In a transformer, the clamps on the upper and lower yokes must not be pushed or pulled apart. A flat tie on the front and rear of each core leg links them.

- Pins of 20 mm, fixed in the tie, enter the clamps on two axes 1250 mm apart, at mid-height of the yokes.
- Measured from the middle of the core, an insulating liner ends at 109 mm and the clamps begin at 114 mm.
- The yoke's outer face, against which the tie's ends lie, reaches 40 mm beyond each pin axis.
- Resin-glass bands, 2 mm thick, wrap leg and ties together. All of it must enter a winding tube with a bore of 242 mm, centred on the leg.
- Coil springs push the clamps apart with 14 kN at each leg, and lifting adds a third of 23 kN. Without help from other rods, each of a leg's two ties takes 10.8 kN.
- We use 600 a year.

The tie works in plain tension in a very shallow space, so it is a flat strip of mild steel, 60 × 5 × 1320 mm. A laser cuts the outline and both holes in one setting, which keeps their 1250 mm spacing true.

**Thickness.** 5 mm fills the room between liner and clamp.

**Width.** The outer corners, 30 mm off the middle and 114 mm out, lie at a radius of 118 mm. With the band that makes 120 mm, inside the tube's 121 mm. A strip 80 mm wide, its corners at 121 mm, would not go in once banded.

**Strength.** The weakest section is at a hole: (60 - 20.4) × 5 = 198 mm². At 10.8 kN the stress is 55 MPa, low for this steel.

**Ends.** They run 35 mm past the centres of the holes, 5 mm short of the edge of the yoke's face.

The holes are 20.4 mm, so the pins drop in before they are welded. The strap is powder coated afterward.

CAD program (build123d, mm):

```python
"""Locking strap, lying flat, its length along y. The face on z = 0 rests on the liner, 109 mm from the middle of the core."""

from build123d import *

FRAME_T = 3
BEAM_H = 90
PAD_T = 12
FOOT_H = 60
STRAP_W = 60
STRAP_T = 5
STRAP_END = 35
PIN_D = 20
PIN_PLAY = 0.4
CLAMP_H = 250
COIL_H = 850
HEADROOM = 90
BLOCK_H = 60
BEAM_TOP = FRAME_T + BEAM_H
FOOT_TOP = BEAM_TOP + PAD_T + FOOT_H
BOTTOM_YOKE_Z = FOOT_TOP + CLAMP_H / 2
COIL_Z = FOOT_TOP + CLAMP_H + BLOCK_H
COIL_TOP = COIL_Z + COIL_H
TOP_YOKE_Z = COIL_TOP + HEADROOM + CLAMP_H / 2
YOKE_PITCH = TOP_YOKE_Z - BOTTOM_YOKE_Z
BOTH = (-1, 1)
ON_BASE = (Align.CENTER, Align.CENTER, Align.MIN)


def pierce(points, size, plane=Plane.XY, reach=30, square=False):
    """Cuts round or square holes at points of a plane, so far to each side of it."""
    with BuildSketch(plane, mode=Mode.PRIVATE) as holes:
        with Locations(*points):
            Rectangle(size, size) if square else Circle(size / 2)
    extrude(holes.sketch, reach, both=True, mode=Mode.SUBTRACT)


length = STRAP_W
width = YOKE_PITCH + 2 * STRAP_END
thickness = STRAP_T
holes = [(0, s * YOKE_PITCH / 2) for s in BOTH]
hole = PIN_D + PIN_PLAY
corner = 0

with BuildPart() as part:
    Box(length, width, thickness, align=ON_BASE)
    if corner:
        fillet(part.edges().filter_by(Axis.Z), corner)
    if holes:
        pierce(holes, hole)

result = part.part
```
